Four motor leads leave the housing through a notch, and this piece closes it.

- Notch: cut in a 2 mm wall, 8.5 mm from its floor to the flat steel face that closes it. At 0.2 mm in from the outside it is 10 mm wide at the steel face, narrowing by 2.5° a side toward the floor, with 2 mm corners. It widens inward by 25° a side.
- Screws draw the steel face down onto the notch.
- Leads: 1.8 mm across, in a row at 2.1 mm pitch, centred in the width, 1.8 mm above the floor once the notch is shut.
- They may be tugged outward during fitting.
- Solid bodies of 1 mm and more must stay out (IP40), at up to 125 °C.
- The piece may not stand out beyond the wall.
- Needed: 200,000 a year.

A close fit round four leads and the heat together point to silicone, soft enough to seal against a cast notch with draft.

The body follows the notch's wedge, 2 mm thick, but is moulded 9.45 mm tall for a space of 8.5 mm. The closing screws squeeze it by a tenth, so it needs no glue. The 25° flare makes it wider inside: a pull outward wedges it tighter.

The lead holes are 1.6 mm, so each 1.8 mm lead is gripped all round, with 0.5 mm of rubber between the holes. The squeeze also moves the holes. They are therefore moulded 2.0 mm above the underside, and come to 1.8 mm when the height shrinks from 9.45 to 8.5 mm, level with the leads.

A shut mould that opens along the holes forms them on plain pins.

CAD program (FreeCAD, mm):

```python
"""Grommet, as moulded.

z = 0 is the notch's floor and z = GROMMET_H the steel face; x = 0 is the motor's axis, and the outside looks to -x.
"""

import math

import FreeCAD as App
import Part
from FreeCAD import Vector

FRAME = 56.4
INNER_DRAFT = 2.5
CHEEK_H = 5  # from the steel face to the board inside, on which the leads lie
BOARD_T = 0.8
LEAD_D = 1.8  # 20 AWG
LEAD_PITCH = 2.1
GROMMET_W = 10
GROMMET_H = 8.5
GROMMET_T = 2
GROMMET_R = 2
GROMMET_SQUEEZE = 0.95  # moulded this much taller than its notch; the screws press it between the notch's floor and the steel face
GROMMET_HOLE = 1.6  # grips the lead
GROMMET_FLARE = 25  # wider inside, so that a pull on the leads wedges it
GROMMET_FACE = FRAME / 2 - 0.2
LEAD_H = CHEEK_H + BOARD_T + LEAD_D / 2
GROMMET_HOLE_H = LEAD_H + GROMMET_SQUEEZE * (LEAD_H / GROMMET_H - 0.5)  # down from the steel face, as moulded; squeezed, the holes are level with the leads on the board
LEAD_ROW = [(1.5 - k) * LEAD_PITCH for k in range(4)]


def tan(degrees):
    return math.tan(math.radians(degrees))


def lead_notch(inner, outer, bottom, top):
    """The wedge that the grommet fills, between two distances from the axis and two heights over the notch's floor."""
    sections = []
    for out in (inner, outer):
        half = GROMMET_W / 2 + (GROMMET_FACE - out) * tan(GROMMET_FLARE)
        low, high = (half + (z - GROMMET_H) * tan(INNER_DRAFT) for z in (bottom, top))

        # rounded bottom corners: start, middle and end of each arc
        centre_y = low - GROMMET_R * tan(45 - INNER_DRAFT / 2)
        centre_z = bottom + GROMMET_R
        angles = [math.radians(a) for a in (90, (90 + INNER_DRAFT) / 2, INNER_DRAFT)]
        right = [Vector(-out, centre_y + GROMMET_R * math.cos(a), centre_z - GROMMET_R * math.sin(a)) for a in angles]
        left = [Vector(p.x, -p.y, p.z) for p in reversed(right)]
        top_right = Vector(-out, high, top)
        top_left = Vector(-out, -high, top)

        curves = [
            Part.Arc(*left),
            Part.LineSegment(left[2], right[0]),
            Part.Arc(*right),
            Part.LineSegment(right[2], top_right),
            Part.LineSegment(top_right, top_left),
            Part.LineSegment(top_left, left[0]),
        ]
        sections.append(Part.Wire([c.toShape() for c in curves]))
    return Part.makeLoft(sections, True, True)


grommet = lead_notch(GROMMET_FACE - GROMMET_T, GROMMET_FACE, -GROMMET_SQUEEZE / 2, GROMMET_H + GROMMET_SQUEEZE / 2)
for y in LEAD_ROW:
    hole = Part.makeCylinder(GROMMET_HOLE / 2, GROMMET_T, Vector(-GROMMET_FACE, y, GROMMET_H - GROMMET_HOLE_H), Vector(1, 0, 0))
    grommet = grommet.cut(hole)

result = grommet
Part.show(result)
```
